Please design the removable leg that carries a rear caster of a children's stepping trainer. It plugs into the open end of a base rail, a 50 × 25 × 2 mm rectangular tube lying flat. Take the rail's mouth as datum.

- A fixed stop stands 98 mm inside the rail.
- Two M6 screws come down through the rail's top, 11.5 mm inside the mouth and 30 mm apart across it.
- The caster's axis is 266 mm behind the mouth, and its wheel trails that axis by 20 mm. Its threaded boss, 17.8 mm in diameter, is welded in from below.
- A welded cap closes the outer end.

The caster pushes up with 400 N, or 800 N for a moment when the other one hangs over a doorstep. The leg must come out for transport, yet must not draw out if the screws slacken. Indoor use, wiped with disinfectant. We need 600 a year.

The rail is 46 × 21 mm inside, so a standard 45 × 20 tube slides in with 1 mm to spare each way. I take S235 with a 3 mm wall, sawn to 400 mm: that reaches from the stop to 36 mm past the caster's axis, which leaves metal all round the 18 mm boss hole in the underside.

The two screw holes are 6.6 mm and go through the top wall only. The screws pass through them and press on the leg's floor. Their shanks stand in the holes, so a slack screw still stops the leg from sliding out.

Those holes make the weak section. With its wheel trailing to the rear, the caster's 400 N acts 297.5 mm behind them, which makes 119 N m and some 79 MPa, and the doorstep case doubles it to about 158 MPa. S235 yields at 235. The leg is powder-coated after boss and cap are welded on.

CAD program (FreeCAD, mm):

```python
"""Rear leg. Origin in the middle of the tube's capped end, x running into the rail, whose mouth is at x = 302.
BASE_REAR, LEG_TIP, CLAMP_X and CASTER_X count from the trainer's own origin instead, where the mouth is at -146."""

import FreeCAD as App
import Part
from FreeCAD import Vector

CLEAR = {3: 3.4, 4: 4.5, 5: 5.5, 6: 6.6, 8: 9, 12: 13.5}  # ISO 273 clearance holes
BASE_REAR = -146
COLLAR_L = 23
CLAMP_PITCH = 30
CLAMP_X = BASE_REAR + COLLAR_L / 2
LEG_W, LEG_H, LEG_R, LEG_TIP, CAP_T = 45, 20, 4, -450, 2
LEG_L, LEG_WALL = 400, 3
CASTER_X = -412
BOSS_D = 18


def rounded_bar(width, height, radius, length):
    bar = Part.makeBox(length, width, height, Vector(0, -width / 2, -height / 2))
    long_edges = [e for e in bar.Edges if abs(e.CenterOfMass.x - length / 2) < 0.01]
    return bar.makeFillet(radius, long_edges)


def box_section(width, height, wall, radius, length):
    outer = rounded_bar(width, height, radius, length)
    inner = rounded_bar(width - 2 * wall, height - 2 * wall, radius - wall, length)
    return outer.cut(inner)


def make_rear_leg():
    tube = box_section(LEG_W, LEG_H, LEG_WALL, LEG_R, LEG_L)
    x = CASTER_X - LEG_TIP - CAP_T
    holes = [Part.makeCylinder(BOSS_D / 2, LEG_H, Vector(x, 0, -LEG_H))]
    x = CLAMP_X - LEG_TIP - CAP_T
    for y in (-CLAMP_PITCH / 2, CLAMP_PITCH / 2):
        holes.append(Part.makeCylinder(CLEAR[6] / 2, LEG_H, Vector(x, y, 0)))
    return tube.cut(holes)


result = make_rear_leg()
Part.show(result)
```
